Two ball bearings serve as the rollers of a robot's small tail caster. Design the axle that carries them; the robot is built once a year and needs one. Sizes are from the axle's middle.

- It passes through a block 6 mm wide with a 5 mm bore, and must stay centred there without screws or glue.
- Rollers: two 684 bearings (4 x 9 x 4 mm, inner ring 5.6 mm outside), with their middles 10.5 mm to each side.
- The rollers must come off for cleaning.
- The axle's line is 4.5 mm above the floor, and nothing on it may come nearer to the floor than 0.5 mm.
- Each roller carries up to 50 N.
- Overall length must not exceed 32 mm.

The axle is turned from 303 stainless steel, with one end made first and the other from the finished seat, so that both bearings run on one line.

It is pressed into the block from one side. The press seat is 5.03 mm in diameter, 0.03 mm over the bore. A collar of 6 mm, 1 mm wide, meets the block's face and centres the axle without measuring.

At 8.5 mm from the middle the axle steps down to 4 mm for the bearings. The 5 mm shoulder touches only the inner ring, so the outer ring turns freely. Outside each bearing is a groove for a 3.2 mm E-clip, which lets the roller come off. The overall length is 28.7 mm.

The load acts 7.5 mm outside the block's face, so the axle sees 50 x 7.5 / 12.5 = 30 MPa there. The diameters follow from the bearings and the fit; strength doesn't set them.

The part in CadQuery (millimetres):

```python
"""Caster axle. Pressed through the block from +z, up to its collar."""

import cadquery as cq

LEAD_IN = 0.3
ROLLER = (4, 9, 4)  # bearing 684
BLOCK_AXLE_BORE = 5
PRESS = 0.03
BLOCK_T = 6
AXLE_MID, AXLE_END, CLIP_GROOVE_D, CLIP_GROOVE = 17, 1.2, 3.2, 0.65  # grooves for DIN 6799 3.2
AXLE_D, AXLE_COLLAR_D, AXLE_COLLAR = 5, 6, 1
AXLE_L = AXLE_MID + 2 * (ROLLER[2] + CLIP_GROOVE + AXLE_END)


def half_section(*points):
    """The section of a round piece, as (radius, z) corners."""
    return cq.Workplane("XZ").polyline(points).close()


seat, end, groove = ROLLER[0] / 2, AXLE_MID / 2, AXLE_MID / 2 + ROLLER[2]
tight, collar = (BLOCK_AXLE_BORE + PRESS) / 2, BLOCK_T / 2 + AXLE_COLLAR
ends = half_section(
    (0, 0), (seat, 0), (seat, groove), (CLIP_GROOVE_D / 2, groove), (CLIP_GROOVE_D / 2, groove + CLIP_GROOVE),
    (seat, groove + CLIP_GROOVE), (seat, AXLE_L / 2 - LEAD_IN), (seat - LEAD_IN, AXLE_L / 2), (0, AXLE_L / 2),
).revolve(360, (0, 0, 0), (0, 1, 0)).mirror("XY", union=True)
middle = half_section(
    (0, -end), (tight - 0.2, -end), (tight, 0.2 - end), (tight, BLOCK_T / 2), (AXLE_COLLAR_D / 2, BLOCK_T / 2), (AXLE_COLLAR_D / 2, collar),
    (AXLE_D / 2, collar), (AXLE_D / 2, end - 0.2), (AXLE_D / 2 - 0.2, end), (0, end),
).revolve(360, (0, 0, 0), (0, 1, 0))

result = ends.union(middle)
```
